**Job:** carry an airless tyre on a rover's wheel and join it to a flat six-spoked disc. Six a year.

Distances are along the axle, outward from the tyre's inner edge.

- The tyre is 96 mm wide with a 186.2 mm bore. It comes in four quarters, pressed on from around and bonded; their outer edges must line up at 96 mm.
- The spoked disc is 4.76 mm thick, with its back face at 88 mm. The spokes end at a radius of 90.7 mm and have 4.5 mm holes at 84 mm, 60° apart. It is fitted from outside.
- A motor hub up to 80 mm in diameter turns inside and must stay free.
- Torque reaches 22 Nm; a jolt brings about 270 N at the ground.
- Stones and grit strike the outer edge.
- Every gram counts: the whole rover is held to 50 kg.

A light, round band with an accurate seat for the bond is lathe work, and thick-walled 6061-T6 tube wastes less metal than solid bar. The band is 186 mm outside with a 2 mm wall, which leaves 0.1 mm for adhesive all round.

A lip 191 mm in diameter and 2.5 mm wide stands at the outer end. The tyre quarters are set against it, and it stiffens the edge that stones hit.

Inside, a ledge 6 mm thick reaches in to 158 mm in diameter, with its face at 88 mm. The spokes lie on it inside the rim's 182 mm bore. Six M4 threads go through it; at 22 Nm each screw carries 22 / 0.084 / 6 = 44 N. The ledge stays well clear of the hub.

The rim weighs about 0.42 kg. It is anodised against wear and weather.

The model, in CadQuery:

```python
"""Rim."""

import cadquery as cq

LEAD_IN = 0.5
TRACK = 790
TYRE_W = 96
RIM_D, RIM_BORE, RIM_LIP_D, RIM_LIP = 186, 182, 191, 2.5
LEDGE_D, LEDGE_T, RIM_SCREW_R = 158, 6, 84  # ledge behind the spokes
SPOKES = 6
SPIDER_X = 435

RIM_FACE = SPIDER_X - (TRACK - TYRE_W) / 2
RIM_SECTION = [(RIM_BORE / 2, 0), (RIM_D / 2 - 1, 0), (RIM_D / 2, 2), (RIM_D / 2, TYRE_W), (RIM_LIP_D / 2, TYRE_W), (RIM_LIP_D / 2, TYRE_W + RIM_LIP - LEAD_IN),
               (RIM_LIP_D / 2 - LEAD_IN, TYRE_W + RIM_LIP), (RIM_BORE / 2 + LEAD_IN, TYRE_W + RIM_LIP), (RIM_BORE / 2, TYRE_W + RIM_LIP - LEAD_IN),
               (RIM_BORE / 2, RIM_FACE), (LEDGE_D / 2, RIM_FACE), (LEDGE_D / 2, RIM_FACE - LEDGE_T), (RIM_BORE / 2, RIM_FACE - LEDGE_T)]

rim = (
    cq.Workplane("XZ")
    .polyline(RIM_SECTION)
    .close()
    .revolve(360, (0, 0), (0, 1))
    .copyWorkplane(cq.Workplane("XY", origin=(0, 0, RIM_FACE)))
    .polarArray(RIM_SCREW_R, 0, 360, SPOKES)
    .hole(4, LEDGE_T)
)

result = rim
```
